Mist rises in an upright PVC pipe, 75 mm outside and 2.3 mm thick, and must leave its top in four directions. The part caps the pipe and takes four round sockets of 29.9 mm diameter, 90° apart, which are cemented in and point outward and 16° upward; their axes cross a radius of 41 mm from the pipe's axis at 30 mm above the cap's lower rim. Each socket carries a light tube that ends 139 mm out from there, and someone may knock a tube's end with 20 N. Disinfectant mist condenses inside and should run back down the pipe. We need 500 a year.

Cement joins PVC to PVC best, so the cap is PVC too. I mould it as a plain cup and drill the four slanting holes in a jig; moulding them would take four slides in the tool.

The cup is 82 mm across and 52 mm high. Its mouth takes the pipe for 12 mm, narrowing from 75.4 to 75.1 mm so that the cement fills and grips, and the pipe stops against a small ledge.

The 30 mm holes set the height. On the inner wall they begin about 1 mm above the pipe's end, and they finish about 4 mm below the roof. Between neighbouring holes at least 26 mm of wall remains to carry a knock.

The wall is about 4 mm thick round the sockets, and the roof 3.5 mm. The inside narrows slightly upward to leave the mould, and condensate has no pocket to stand in above the pipe.

The part in OpenSCAD (millimetres):

```openscad
// Outlet hub.

$fn = 192;

PIPE_D = 75;
SOCKET_PLAY = 0.3;
CROWN_D = 82;
CROWN_H = 52;
CROWN_SOCKET = 12;
OUTLETS = 4;
OUTLET_RISE = 16;
OUTLET_Z = 30;
NOZZLE_D = 30;
NOZZLE_L = 22;
NOZZLE_ROOT = -9;
eps = 0.01;

function xy(p) = [p[0], p[1]];
function unit(v) = v / norm(v);

// The arc of radius r that rounds corner p between its neighbours a and b.
function arc(a, p, b, r) =
    let (
        u = unit(a - p),
        v = unit(b - p),
        half = acos(u * v) / 2,
        centre = p + unit(u + v) * r / sin(half),
        start = p + u * r / tan(half) - centre,
        from = atan2(start[1], start[0]),
        sweep = sign(cross(v, u)) * (180 - 2 * half),
        steps = ceil($fn * abs(sweep) / 360)
    )
    [for (i = [0 : steps]) centre + r * [cos(from + sweep * i / steps), sin(from + sweep * i / steps)]];

// A polygon; a third number rounds that corner.
module outline(points) {
    n = len(points);
    polygon([
        for (i = [0 : n - 1])
            let (p = points[i])
            each len(p) > 2
                ? arc(xy(points[(i + n - 1) % n]), xy(p), xy(points[(i + 1) % n]), p[2])
                : [p]
    ]);
}

// Revolves a profile of (diameter, z) about z.
module turned(points) {
    rotate_extrude()
        outline([for (p = points) len(p) > 2 ? [p[0] / 2, p[1], p[2]] : [p[0] / 2, p[1]]]);
}

SOCKET_D = PIPE_D + SOCKET_PLAY;
CROWN_OUTSIDE = [
    [0, 0],
    [CROWN_D, 0],
    [CROWN_D - 1, CROWN_H, 4],
    [0, CROWN_H]
];
CROWN_ROOM = [
    [0, -eps],
    [SOCKET_D + 1.6, -eps],
    [SOCKET_D + 1.6, 0],
    [SOCKET_D + 0.1, 0.8],
    [SOCKET_D - 0.2, CROWN_SOCKET],
    [PIPE_D - 1.5, CROWN_SOCKET],
    [PIPE_D - 2.3, CROWN_H - 3.5, 1.5],
    [0, CROWN_H - 3.5]
];

// Places its children at every outlet, with z pointing outward.
module nozzles() {
    for (k = [0 : OUTLETS - 1])
        rotate([0, 0, 360 * k / OUTLETS])
            translate([CROWN_D / 2, 0, OUTLET_Z])
                rotate([0, 90 - OUTLET_RISE, 0])
                    children();
}

module hub() {
    difference() {
        turned(CROWN_OUTSIDE);
        turned(CROWN_ROOM);
        nozzles()
            translate([0, 0, NOZZLE_ROOT - 5])
                cylinder(d = NOZZLE_D, h = NOZZLE_L - NOZZLE_ROOT + 5);
    }
}

hub();
```
